Each of a machine's two ball screws needs a support at its free end. Measure from the screw's axis, looking along it from the motor.

1. A 608 bearing, 8 × 22 × 7 mm, is pressed on the screw's end. It must be free to move a little lengthways as the screw warms.
2. The mounting face is 36 mm below, with M5 threads 28 mm to either side.
3. A rubber buffer with an M4 stud sits 10 mm to one side and 22 mm up. The table's nut housing runs against it.
4. A limit switch, M8x1, sits 10 mm to the other side at the same height, and must be adjustable lengthways.
5. On one of the two, a sheet guard rests 30 mm above the axis and takes one M3 screw.
6. The drive can push the buffer with 600 N, or 1,200 N at a stall.
7. Eighty are needed a year.

One block does four jobs: bearing seat, end stop, switch holder and guard support. It is milled from 6061-T6, with outline and bearing seat in one set-up, so that the axis stands true above the foot.

The body is 36 mm wide, which leaves 7 mm beside the bearing, on a foot 68 mm wide and 16 mm high. The seat is 10.5 mm deep for a 7 mm bearing and ends at a 1.5 mm lip with a 17 mm hole, so the outer ring can slide. Buffer and switch have threads right through.

The block is only 12 mm long, and that is its weak side. At 1,200 N the thinnest section, beside the bearing, sees about 80 MPa on average and up to 130 MPa in the wall nearer the buffer. The buffer is 58 mm above the foot, though, and the screws are 6 mm from its edge. The two M5 then share 1,200 × 58/6 = 11.6 kN. The one nearer the buffer takes 38/56 of that, or 7.9 kN, which calls for high-strength screws.

The model, in FreeCAD:

```python
"""Float block."""

from math import ceil

import FreeCAD as App
import Part
from FreeCAD import Vector

DOWN = Vector(0, 0, -1)
RIGHT = Vector(1, 0, 0)
PITCH = {2: 0.4, 2.5: 0.45, 3: 0.5, 4: 0.7, 5: 0.8, 6: 1, 8: 1.25, 12: 1.75}
CLEARANCE = {2: 2.4, 2.5: 2.9, 3: 3.4, 3.5: 4, 4: 4.5, 5: 5.5, 6: 6.6, 8: 9}
LEAD_IN = 0.5


def hole(body, spot, way, d, depth):
    return body.cut(Part.makeCylinder(d / 2, depth, spot, way))


def countersink(body, spot, way, d, depth):
    return body.cut(Part.makeCone(d / 2, d / 2 - depth, depth, spot, way))


def seat(body, spot, way, d, depth):
    """A bore that takes a bearing, pilot or pin, with its lead-in."""
    body = hole(body, spot, way, d, depth)
    return countersink(body, spot, way, d + 2 * LEAD_IN, LEAD_IN)


def tapped(body, spot, way, size, depth):
    """A blind thread; its core hole goes three pitches further."""
    body = hole(body, spot, way, size, depth)
    return hole(body, spot, way, round(size - PITCH[size], 2), depth + 3 * PITCH[size])


SHEET_T = 1.5
SCREW_H = 36
BLOCK_W, BLOCK_TOP, BLOCK_FOOT_W, BLOCK_FOOT_H = 36, 30, 68, 16
BEARING_D = 22
BEARING_LIP_D = 17
FLOAT_L = 12
BUFFER_SPOT = (-10, 22)
SENSOR_SPOT = (10, 22)
BLOCK_SCREW = 5
GUARD_SCREW, GUARD_SCREW_L = 3, 6


def bearing_block(length):
    """The pedestal that both ends of a screw share, with the threads for buffer, limit switch and guard."""
    foot_z = BLOCK_FOOT_H - SCREW_H
    right = [(BLOCK_FOOT_W / 2, -SCREW_H), (BLOCK_FOOT_W / 2, foot_z), (BLOCK_W / 2, foot_z), (BLOCK_W / 2, BLOCK_TOP)]
    outline = [Vector(0, y, z) for y, z in right + [(-y, z) for y, z in reversed(right)]]
    body = Part.Face(Part.makePolygon(outline + outline[:1])).extrude(RIGHT * length)
    corners = [
        e for e in body.Edges
        if abs(abs(e.CenterOfMass.y) - BLOCK_W / 2) < 0.01 and abs(e.CenterOfMass.z - foot_z) < 0.01
    ]
    body = body.makeFillet(5.5, corners)

    body = hole(body, Vector(0, *BUFFER_SPOT), RIGHT, 4, length)
    body = hole(body, Vector(0, *SENSOR_SPOT), RIGHT, 8, length)  # M8x1
    for y in (-28, 28):
        body = hole(body, Vector(length / 2, y, foot_z), DOWN, CLEARANCE[BLOCK_SCREW], BLOCK_FOOT_H)

    # Full thread: a pitch and a half past the tip.
    depth = ceil(2 * (GUARD_SCREW_L - SHEET_T + 1.5 * PITCH[GUARD_SCREW])) / 2
    return tapped(body, Vector(length / 2, 0, BLOCK_TOP), DOWN, GUARD_SCREW, depth)


part = bearing_block(FLOAT_L)
part = seat(part, Vector(0, 0, 0), RIGHT, BEARING_D, FLOAT_L - 1.5)  # the bearing floats in it
part = hole(part, Vector(0, 0, 0), RIGHT, BEARING_LIP_D, FLOAT_L)

result = part
Part.show(result)
```
